This lid closes the heel tray of a powered shoe, and the wearer's heel stands on it. Positions in mm: x from the sole's heel end, y from the centreline, z from the floor.
- Tray rim: 154 long, about 86 wide, level at z 74, falling 14° forward from x 47. Ahead of x 61 a lip 1.4 wide surrounds the lid.
- M3 threads: x 29, y ±34.3, upright; x 148 at the rim, y ±34.5, square to the slope.
- Two pillars also bear, at x 74, y ±22.
- A round gearbox below, 37 across, reaches z 75.9 at x 4 and falls forward at 10°.
- A force film, 18.3 across and 0.5 thick, lies flush on top, 16 past the crease. A tail 7.6 wide runs 41 forward from its middle, and from the tail's end the lead goes down into the tray.
- Load: 2,200 N. Added height raises the wearer, so keep it low.
- 30 a year.

Height decides the material. The lid is 4 mm aluminium 5052-H32. Nylon of equal stiffness would need about 14 mm, since its modulus is some 40 times lower and stiffness goes with thickness cubed.

One sheet is laser cut and bent once by 14°, with a 6 mm inside radius that suits this alloy. The sloping part is narrower, so that it drops between the tray's lips.

The gearbox stands 1.9 mm above the rim, so a pocket 2.2 mm deep and 30 mm wide is milled under the rear end, as far as x 17. That leaves 1.8 mm of metal there, the lid's thinnest place.

The film lies in a recess 0.5 mm deep with 0.3 mm of play round it. A slot of 4.5 x 9 mm takes its lead through. Four countersunk holes keep the screw heads out of the heel's way.

The part in build123d (millimetres):

```python
"""Heel lid."""

from functools import cache
from math import cos, radians, tan
from build123d import *

SOLE_LENGTH = 300
SOLE_PLAN = [(0, 31, 30), (38, 48, 83), (121, 44, 400), (229, 55.5, 140), (287, 33, 55), (SOLE_LENGTH, 9, 14)]
RIM_WIDTH = 3.9
GLUE = 0.1
TRAY_INSET = RIM_WIDTH + GLUE
LID_INSET = 1.7
HEEL_TOP = 74
CREASE_X, LID_ANGLE, HEEL_LID, BEND_RADIUS, LID_SLOPE = 47, 14, 4, 6, 111.8
GEARBOX_POCKET = (17, 30, 2.2)
LIP_START = 61
HEEL_SCREW_REAR, HEEL_SCREW_FRONT = (29, 34.3), (149, 34.5)  # on the lid's top: the front screws lean forward, 1 mm from the rim to here
M3_CLEAR = 3.4
M3_HEAD = 6.72
FILM_D, FILM_TAIL, FILM_TAIL_WIDTH, FILM = 18.3, 40, 7.6, 0.5  # force-sensing films
HEEL_FILM_AT = 16
TAIL_SLOT = (4.5, 9)
BEND_X = CREASE_X - (BEND_RADIUS + HEEL_LID) * tan(radians(LID_ANGLE / 2))
SLOPE = Pos(CREASE_X, 0, HEEL_TOP + HEEL_LID) * Rot(0, LID_ANGLE, 0)
HEEL_SCREWS = [Pos(HEEL_SCREW_REAR[0], side * HEEL_SCREW_REAR[1], HEEL_TOP + HEEL_LID) for side in (-1, 1)]
HEEL_SCREWS += [SLOPE * Pos((HEEL_SCREW_FRONT[0] - CREASE_X) / cos(radians(LID_ANGLE)), side * HEEL_SCREW_FRONT[1], 0) for side in (-1, 1)]
HEEL_FILM = SLOPE * Pos(HEEL_FILM_AT, 0, -FILM)
ACROSS = 70


def profile(corners, plane=Plane.XY):
    """The face inside a list of corners."""
    with BuildSketch(plane) as face:
        with BuildLine():
            FilletPolyline([c[:2] for c in corners], radius=[c[2] if len(c) > 2 else 0 for c in corners], close=True)
        make_face()
    return face.sketch


@cache
def plan(inset=0.0, start=-5, end=305, z=0):
    """The sole's outline, so far inside its edge, between two x."""
    outline = profile([*SOLE_PLAN, *((x, -y, r) for x, y, r in reversed(SOLE_PLAN))])
    with BuildSketch(Plane.XY.offset(z)) as face:
        add(outline)
        if inset:
            offset(amount=-inset)
        with Locations(((start + end) / 2, 0)):
            Rectangle(end - start, 2 * ACROSS, mode=Mode.INTERSECT)
    return face.sketch


def film_outline(play=0.0, plane=Plane.XY):
    with BuildSketch(plane) as film:
        Circle(FILM_D / 2 + play)
        RectangleRounded(FILM_TAIL + 1 + play, FILM_TAIL_WIDTH + 2 * play, 1.6, align=(Align.MIN, Align.CENTER))
    return film.sketch


def heel_lid_slope():
    """The outline of the lid's sloping part, as it lies before bending. It narrows to pass between the tray's lips."""
    with BuildSketch() as outline:
        add(plan(TRAY_INSET, BEND_X, LIP_START - 2))
        add(plan(TRAY_INSET + LID_INSET + 0.1, BEND_X, BEND_X + LID_SLOPE))
        fillet(outline.vertices().group_by(Axis.X)[-1], 2)
    return outline.sketch


with BuildPart() as lid:
    extrude(plan(TRAY_INSET, end=BEND_X, z=HEEL_TOP), HEEL_LID)
    revolve(lid.faces().sort_by(Axis.X)[-1], Axis((BEND_X, 0, HEEL_TOP - BEND_RADIUS), (0, 1, 0)), LID_ANGLE)
    extrude(SLOPE * Pos(CREASE_X - 2 * BEND_X, 0, -HEEL_LID) * heel_lid_slope(), HEEL_LID, dir=SLOPE.z_axis.direction)
    with Locations(*HEEL_SCREWS):
        CounterSinkHole(M3_CLEAR / 2, M3_HEAD / 2, HEEL_LID + 1, 90)
    # room for the gearbox, and recess of the force film
    with BuildSketch(Plane.XY.offset(HEEL_TOP)):
        RectangleRounded(2 * GEARBOX_POCKET[0], GEARBOX_POCKET[1], 3.5)
    extrude(amount=GEARBOX_POCKET[2], mode=Mode.SUBTRACT)
    extrude(film_outline(0.3, Plane(HEEL_FILM)), 2, mode=Mode.SUBTRACT)
    with BuildSketch(Plane(HEEL_FILM * Pos(FILM_TAIL - 0.5, 0, 0))):
        RectangleRounded(*TAIL_SLOT, 1.6)
    extrude(amount=HEEL_LID, both=True, mode=Mode.SUBTRACT)

result = lid.part
```
